Design the lid of a benchtop parts washer. In a fire its stay lets go, and it must fall shut by its own weight and smother the flames. Sizes count from the hinge pin with the lid level, and sideways from the tank's middle.

- **Tank rim:** 430 x 320 mm outside, corners R61. It starts 2 mm in front of the pin, its top 2.25 mm below it. The lid's front rests on it.
- **Hinge:** leaf 320 x 16 mm, upper face 2.25 mm above the pin.
- **Stay bracket:** 16 mm wide, on a flat underside 5.75 mm above the pin, from 149 to 189 mm left. Its 4.1 mm holes are 158 and 176 mm left, 139 mm in front. It carries 5 N with the lid open at 74 degrees.
- **Label:** 156 x 90 mm, flat on the underside.
- **Spout:** a bendable gooseneck, 72 mm in front of the pin. Upright, it reaches 43 mm above the pin, in the falling lid's way. It folds forward at a bend 76 mm below the pin, and holds 0.45 N m.
- **Room:** 35 mm above the pin; a switch box starts 14 mm below the rim's top.

One hand lifts it, daily, among splashes of cleaner. 20,000 a year.

A lid that smothers a fire can't soften, and it has to fall by itself. One pressing of 1 mm DC01, powder coated, does both. It weighs about 436 x 325 x 1 mm³ x 7.85 g/cm³ = 1.1 kg, or 11 N, of which a hand at the front edge lifts half.

If the spout stands upright, the falling lid lands on it at 27 degrees, 82 mm from the pin. The lid's weight acts 165 mm from the pin, so it presses with 11 x 165 x cos 27° / 82 = 20 N. The forward part, 20 x sin 27° = 9 N, acts 115 mm above the spout's bend and gives 1.0 N m, twice what the spout holds. It stays near 1.0 N m as the spout folds, so the lid falls shut. An aluminium lid of the same thickness would give a third of that, and hang on the spout.

The outline is 436 mm long, which leaves 2 mm between skirt and rim at each side. The skirt is 8 mm deep and stiffens the edge. It stops 66 mm in front of the pin, ahead of the rear corners: a skirt along the hinge would swing into the rim as the lid opens. The rear edge is plain and flat, and lies on the hinge leaf for spot welding.

The middle rises 3.5 mm behind a 35 degree step. That puts the bracket's seat at 5.75 mm and keeps the thin sheet from popping in and out. Its flat part, about 385 x 281 mm, takes bracket and label clear of the step. The two rivet holes are pierced at 4.3 mm, so that 4.1 mm remains after coating.

CAD program (OpenSCAD, mm):

```openscad
// Lid.

$fn = 192;

T = 1;  // sheet of tank, lid and switch box
COAT = 0.1;
KNUCKLE_D = 4.5;
LID_L = 436;
LID_W = 330;
LID_R = 63;
LID_Y = -163;
SKIRT = 8;
SKIRT_R = 4;
SKIRT_END = -66;
REAR_TRIM = 5;
PANEL_L = 398;
PANEL_W = 294;
PANEL_R = 46;
PANEL_Y = -164;
PANEL_RISE = 3.5;
PANEL_SLOPE = 35;
STEP_R = 4;
STAY_X = -189;
LID_PIVOT_Y = -139;
ANGLE_HOLES = [13, 31];
BRACKET_HOLE = 4.1;
BLIND_HOLE = BRACKET_HOLE + 2 * COAT;

ARC_STEPS = 8;   // facets along a fillet of the panel
RIM_STEPS = 16;  // facets along the fillet of the skirt
eps = 0.01;

function lean(height, angle) = height * tan(angle);

module rounded_rectangle(l, w, r) {
    offset(r = r) square([l - 2 * r, w - 2 * r], center = true);
}

// Rounded block that narrows upwards; profile lists [inset, z] from the bottom up.
// Each layer reaches eps down into the wider one below it.
module rounded_block(l, w, r, profile) {
    for (i = [0 : len(profile) - 2]) {
        low = profile[i];
        high = profile[i + 1];
        hull()
            for (x = [-1, 1], y = [-1, 1])
                translate([x * (l / 2 - r), y * (w / 2 - r), 0])
                    rotate_extrude()
                        polygon([
                            [0, low[1] - eps],
                            [r - low[0], low[1] - eps],
                            [r - low[0], low[1]],
                            [r - high[0], high[1]],
                            [0, high[1]]
                        ]);
    }
}

module lid_form(depth) {
    border = KNUCKLE_D / 2 + T - depth;
    inset = lean(depth, PANEL_SLOPE / 2);
    rim_r = SKIRT_R - depth;
    foot_r = STEP_R + depth;
    top_r = STEP_R + T - depth;
    foot_x = -lean(foot_r, PANEL_SLOPE / 2);
    top_x = lean(PANEL_RISE, 90 - PANEL_SLOPE) + lean(top_r, PANEL_SLOPE / 2);

    rim = concat(
        [[0, -3 * SKIRT]],
        [for (i = [0 : RIM_STEPS])
            let (a = 90 * i / RIM_STEPS)
            [rim_r * (1 - cos(a)), rim_r * (sin(a) - 1)]]
    );
    panel = concat(
        [for (i = [0 : ARC_STEPS])
            let (a = PANEL_SLOPE * i / ARC_STEPS)
            [foot_x + foot_r * sin(a), foot_r * (1 - cos(a))]],
        [for (i = [0 : ARC_STEPS])
            let (a = PANEL_SLOPE * (1 - i / ARC_STEPS))
            [top_x - top_r * sin(a), PANEL_RISE - top_r * (1 - cos(a))]]
    );

    translate([0, LID_Y, border])
        rounded_block(LID_L - 2 * depth, LID_W - 2 * depth, LID_R - depth, rim);
    translate([0, PANEL_Y, border])
        rounded_block(PANEL_L - 2 * inset, PANEL_W - 2 * inset, PANEL_R - inset, panel);
}

LID_HOLES = [for (x = ANGLE_HOLES) [STAY_X + x, LID_PIVOT_Y]];

module lid() {
    difference() {
        intersection() {
            difference() {
                lid_form(0);
                lid_form(T);
            }
            // the skirt is trimmed away along the hinge side
            translate([0, 0, KNUCKLE_D / 2 + T - SKIRT])
                linear_extrude(height = 3 * SKIRT)
                    union() {
                        translate([0, LID_Y])
                            rounded_rectangle(LID_L - 2 * REAR_TRIM, LID_W - 2 * REAR_TRIM, LID_R - REAR_TRIM);
                        translate([-LID_L, SKIRT_END - LID_W])
                            square([2 * LID_L, LID_W]);
                    }
        }
        for (p = LID_HOLES)
            translate([p[0], p[1], -SKIRT])
                cylinder(h = 3 * SKIRT, d = BLIND_HOLE);
    }
}

lid();
```
